- The operator turns this with finger and thumb to set a motor's speed. It rotates endlessly, and its position should be visible.
- Datum: shaft axis at the panel's front face; z outwards, mm.
- Encoder shaft: 6 in diameter, flattened to 4.5 from z 1 to its end at z 5.5. A fixed 7 mm bush stands out to z 0.5.
- Detent torque: about 10 Nmm.
- Room: a display window begins 11 above the axis, and a key's edge lies 13.2 below it.
- It must not rub on the panel, and should go on without tools or glue.
- Indoor use, dry hands; 20,000 a year.

The window limits the radius to 11 mm, so I make the knob 20.5 mm across: 0.75 mm short of the window and 3 mm clear of the key. At that radius 10 Nmm needs only about 1 N at the rim.

It starts 0.8 mm above the panel and is 7.7 mm high. The central hub holds the flatted shaft over 4.5 mm, and 0.5 mm stays free beyond the shaft's end, so the hub's end seats on the step where the flat begins, at z 1, and this keeps the knob off the panel.

A plain press fit on a moulded bore would vary from loose to split. The bore is therefore 6.2 mm, with three small ribs that each overlap the shaft by 0.11 mm. They crush as the knob is pushed on and take up the tolerance, while the flat carries the torque.

ABS is tough enough here and gives a good surface. The knob is hollow, with 2 mm sides and a 2.5 mm top, and 4° of draft lets a two-plate mould do it. A dot and an arc, sunk 0.4 mm, show its position.

CAD program (build123d, mm):

```python
"""Knob. Here z 0 is its lower rim, 0.8 mm in front of the panel's face."""

from build123d import *

WALL = 2.5
DRAFT = 0.6
PLAY = 0.2
KNOB_D = 20.5
KNOB_H = 7.7
SHAFT_D = 6
SHAFT_FLAT = 4.5
HUB_END, RIB_D, CRUSH = 0.2, 1, 0.11


def rounds(places, d, start, end, draft=0, mode=Mode.ADD, plane=Plane.XY):
    """Round bosses or holes on the piece being built."""
    with BuildSketch(plane.offset(start)) as circles:
        with Locations(places):
            Circle(d / 2)
    extrude(circles.sketch, end - start, taper=draft, mode=mode)


CUT, CENTRE = Mode.SUBTRACT, [(0, 0)]


def flatted(d, start, end, draft=0, mode=Mode.ADD):
    """The encoder shaft's D section."""
    with BuildSketch(Plane.XY.offset(start)) as section:
        Circle(d / 2)
        with Locations((0, SHAFT_D - SHAFT_FLAT - d)):
            Rectangle(d, d, mode=CUT)
    extrude(section.sketch, end - start, taper=draft, mode=mode)


with BuildPart() as knob:
    rounds(CENTRE, KNOB_D, 0, KNOB_H, 4)
    fillet(edges().group_by(Axis.Z)[-1], 0.8)
    rounds(CENTRE, KNOB_D - 4, 0, KNOB_H - WALL, 4, CUT)
    rounds(CENTRE, SHAFT_D + 3.2, KNOB_H - WALL, HUB_END, 1)
    flatted(SHAFT_D + PLAY, HUB_END, KNOB_H - WALL, DRAFT, CUT)
    reach = SHAFT_D / 2 + RIB_D / 2 - CRUSH  # three crush ribs grip the shaft
    rounds([*PolarLocations(reach, 2, 45, 180), (0, SHAFT_D - SHAFT_FLAT - reach)], RIB_D, KNOB_H - WALL, HUB_END + 0.5)
    with BuildSketch(Plane.XY.offset(KNOB_H)):  # index dot and arc
        with BuildLine(mode=Mode.PRIVATE) as arc:
            CenterArc((0, 0), 7, -55, 115)
        SlotArc(arc.edge(), 0.9)
        with PolarLocations(7.4, 1, 78):
            Circle(0.8)
    extrude(amount=0.4, both=True, mode=CUT)

result = knob.part
```
